At the lower end of each glue head's vertical channel we need an end plate that also stops the slide if it overruns. Two heads a machine, 600 plates a year.

Datum: the channel's back face, on its centre line; z forward. The channel is 98 wide. Its web lies from z = 0 to 8 and its walls reach z = 37; its end can be tapped. A front cover 4 thick rests on the plate's front edge at z = 37 and is fixed there from the front. The slide's rubber buffer, 10 across, strikes the plate's inner face at 16 beside the centre line and z = 30.75. A driven slide can press there with 260 N. The plate must be no thicker than 10. On the channel's back face lies the belt's tensioner, 10 thick, which can come down to 4 above the channel's end; below that nothing is close behind. It is in plain sight, and hands touch it.

The stop load sets the fixing. The buffer presses 30.75 in front of the channel's back edge, while screws in the middle of the web have a lever of only 4. So they carry 260 x 30.75 / 4 = 2.0 kN. The buffer is off centre, so the nearer of two M4 screws may take 43 / 54 of that, 1.6 kN, which it can.

I mill the plate from 6061-T6, 98 wide and 8 thick, and tumble it for the hands. The screws stand 54 apart, with heads sunk 4.5 deep, so 3.5 is left under them. A counterbore of 8 centred at z = 4 runs right to the channel's back face. The plate therefore reaches 2 behind it, which makes it 39 deep and leaves a 2 mm rim.

Two M3 threads in the front edge, 30 apart, take the cover's screws. They lie in the middle of the 8 mm thickness.

The part in OpenSCAD (millimetres):

```openscad
// Z bottom cap.
//
// z runs forward from the channel's back face and y across from its centre line; x runs down the channel, which ends at x = 255.

$fn = 96;

WEB_T = 8;  // the channel's web
CHANNEL_HALF = 49;
LIP_Z = 37;
COVER_T = 4;
COVER_SCREW_Y = 15;
Z_CAP_T = 8;
Z_PORT_Y = 27;
PITCH = 0.5;  // M3
CLEAR = 4.5;  // M4
COUNTERBORE = 8;  // M4
back = -2;
x = 255;
eps = 0.01;

// A rounded window, centred.
module window(size, r) {
    offset(r) square([size[0] - 2 * r, size[1] - 2 * r], center = true);
}

// A clearance hole along x from the cap's inner face, counterbored from the outer face down to the grip.
module clear(grip) {
    rotate([0, 90, 0]) {
        translate([0, 0, -eps]) cylinder(d = CLEAR, h = Z_CAP_T + 2 * eps);
        translate([0, 0, grip]) cylinder(d = COUNTERBORE, h = Z_CAP_T - grip + eps);
    }
}

// A blind tapped hole, down from the origin: 1.5 pitches past the tip, and drilled 2 pitches deeper.
module tap(d, length, grip) {
    deep = ceil(2 * (length - grip + 1.5 * PITCH)) / 2;
    translate([0, 0, -deep]) cylinder(d = d, h = deep + eps);
    translate([0, 0, -deep - 2 * PITCH]) cylinder(d = d - PITCH, h = deep + 2 * PITCH);
}

difference() {
    translate([x, 0, (back + LIP_Z) / 2])
        rotate([90, 0, 90])
            linear_extrude(Z_CAP_T)
                window([2 * CHANNEL_HALF, LIP_Z - back], 1);

    // Cap screws M4x12
    for (y = [-Z_PORT_Y, Z_PORT_Y])
        translate([x, y, WEB_T / 2]) clear(3.5);

    // Button screws M3x8
    for (y = [-COVER_SCREW_Y, COVER_SCREW_Y])
        translate([x + Z_CAP_T / 2, y, LIP_Z]) tap(3, 8, COVER_T);
}
```
